A fan motor of about 6.5 kg has to be held outside the hot wall of an oven chamber, in line with a shaft hole in that wall. Its flange must stand 37.8 mm off the wall's outer face; it has a 60 mm spigot and four M6 screws, put in from the motor's side, on a 130 mm circle at 45°. The shaft also carries a 3 kg fan wheel inside the chamber. A seal housing, 42 mm across and 28 mm long, and 25 mm of insulation lie between wall and motor. The wall is 1.2 mm stainless sheet at up to 250 °C, stiff only near its coved edges, 264 mm above and 263 mm below the shaft. The nearest heater stems are 171 mm to one side of the shaft. 800 a year are needed.

A thin wall would flex under the motor if the load came in near the shaft. I therefore make a channel that stands on the wall by two long edges: 180 mm wide, 37.8 mm deep and 516 mm high, nearly the full height of the wall, so that it reaches the stiff coved edges. The width leaves about 74 mm to the heater stems.

It is 3 mm 304 stainless, laser cut and folded twice. The same steel as the wall welds easily and grows with it. The open ends let insulation slide in round the seal housing.

The web has a 60.3 mm hole that centres the motor's spigot. Nobody can reach behind it once it is welded on, so the four screw holes are 8.7 mm, for M6 clinch nuts.

The part in CadQuery (millimetres):

```python
"""Motor bridge, drawn where it sits in the oven.

x runs back from the housing's front face, y runs left from its right wall, z runs up from the ground.
The shaft lies along y at FAN_X, FAN_Z; the hot wall's outer face is at y = 756.2.
"""

import cadquery as cq

LINER_T = 1.2
STRAP_T = 3
CLINCH_HOLE = 8.7
ROOM_Y = (55, 755)
FAN_X = 370
FAN_Z = 1108
MOTOR_Y = 794
MOTOR_BOLTS = 130
MOTOR_SPIGOT = 60
BRIDGE_W = 180
BRIDGE_H = 516


def block(width, depth, radius):
    """A block that stands on the wall, with its two long outer edges rounded."""
    return (
        cq.Workplane("XY", origin=(FAN_X, wall, FAN_Z))
        .box(width, depth, BRIDGE_H, centered=(True, False, True))
        .edges("|Z and >Y")
        .fillet(radius)
    )


wall = ROOM_Y[1] + LINER_T
depth = MOTOR_Y - wall

# a folded channel with an inside radius of one thickness
bridge = block(BRIDGE_W, depth, 2 * STRAP_T).cut(
    block(BRIDGE_W - 2 * STRAP_T, depth - STRAP_T, STRAP_T)
)

# motor spigot and clinch holes through the web
bridge = (
    bridge.copyWorkplane(cq.Workplane("XZ", origin=(FAN_X, MOTOR_Y, FAN_Z)))
    .circle((MOTOR_SPIGOT + 0.3) / 2)
    .cutBlind(2 * STRAP_T)
    .polarArray(MOTOR_BOLTS / 2, 45, 360, 4)
    .circle(CLINCH_HOLE / 2)
    .cutBlind(2 * STRAP_T)
)

result = bridge
```
